A robot arm's cable bundle leaves two hollow hubs along their joint axes. Something must hold it exactly on each axis, so that it twists instead of sweeping round.

- One design for both hubs; 800 a year.
- Each hub has an open well round the axis, of 116 mm radius at one and 98 mm at the other.
- Fixing: two M6 threads in a flat face beside the well, 141 mm from the axis and 32 mm apart.
- The bundle is held by a bought P-clip, 16 mm wide, with an M6 screw and nut. The clip needs a flat surface parallel to the axis and 14 mm from it. Its screw stands 20 mm to the side of the bundle and 25 mm above the hub's face.
- Allow a 100 N pull along the axis.
- Indoors, oil mist.

The clip wants a surface square to the hub's face, so a strip bent once is enough: laser cut from S235, bent, and painted against the mist.

The foot is 138 mm long and leaves 11 mm beyond the screw centres. The leg is 38 mm high and holds the clip's screw at 25 mm. A width of 56 mm takes both the fixing screws and the clip's screw, which sits 20 mm off the middle.

The overhang sets the thickness. A 100 N pull away from the hub acts 141 mm from the screws, where their holes leave 42.8 mm of the width: 100 × 141 / (42.8 × 5² / 6) = 79 MPa in 5 mm plate, which is low for S235. The inside bend radius equals the thickness. All holes are plain 6.6 mm, because the hub and the nut carry the threads.

The part in FreeCAD (millimetres):

```python
"""Axis bracket. It stands on the hub's face at Z = 0; the joint's axis runs along Z through X = 14, Y = 0."""

import math

import FreeCAD as App
import Part
from FreeCAD import Vector

X, Y, Z = Vector(1, 0, 0), Vector(0, 1, 0), Vector(0, 0, 1)

ARM_CLIP = 22
CLIP_WALL = 3


def clip_reach(d):
    """From the bundle's middle to the screw."""
    return d / 2 + CLIP_WALL + 6


AXIS_FOOT, AXIS_LEG, AXIS_W, AXIS_T, AXIS_SCREWS = 138, 38, 56, 5, [(-127, 16), (-127, -16)]
AXIS_CLIP_HOLE = Part.makeCylinder(6.6 / 2, AXIS_T, Vector(0, clip_reach(ARM_CLIP), 25), -X)


def pierced(thickness, d, points=((0, 0),)):
    return [Part.makeCylinder(d / 2, thickness, Vector(x, y, 0), Z) for x, y in points]


def angle(foot, leg, t):
    """The section of a strip bent square on a radius of t: its foot runs along -X, its leg up Z, from the outer corner."""

    def bend(r):
        """The middle of the bend's arc of radius r."""
        return Vector(-2 * t + r * math.sqrt(0.5), 0, 2 * t - r * math.sqrt(0.5))

    foot_out, foot_in = Vector(-foot, 0, 0), Vector(-foot, 0, t)
    leg_out, leg_in = Vector(0, 0, leg), Vector(-t, 0, leg)
    outer = Vector(-2 * t, 0, 0), Vector(0, 0, 2 * t)
    inner = Vector(-t, 0, 2 * t), Vector(-2 * t, 0, t)
    edges = [
        Part.LineSegment(foot_out, outer[0]),
        Part.Arc(outer[0], bend(2 * t), outer[1]),
        Part.LineSegment(outer[1], leg_out),
        Part.LineSegment(leg_out, leg_in),
        Part.LineSegment(leg_in, inner[0]),
        Part.Arc(inner[0], bend(t), inner[1]),
        Part.LineSegment(inner[1], foot_in),
        Part.LineSegment(foot_in, foot_out),
    ]
    return Part.Face(Part.Wire([e.toShape() for e in edges]))


section = angle(AXIS_FOOT, AXIS_LEG, AXIS_T).translated(Vector(0, -AXIS_W / 2, 0))
bracket = section.extrude(Y * AXIS_W)
bracket = bracket.cut(pierced(AXIS_T, 6.6, AXIS_SCREWS) + [AXIS_CLIP_HOLE])

result = bracket
Part.show(result)
```
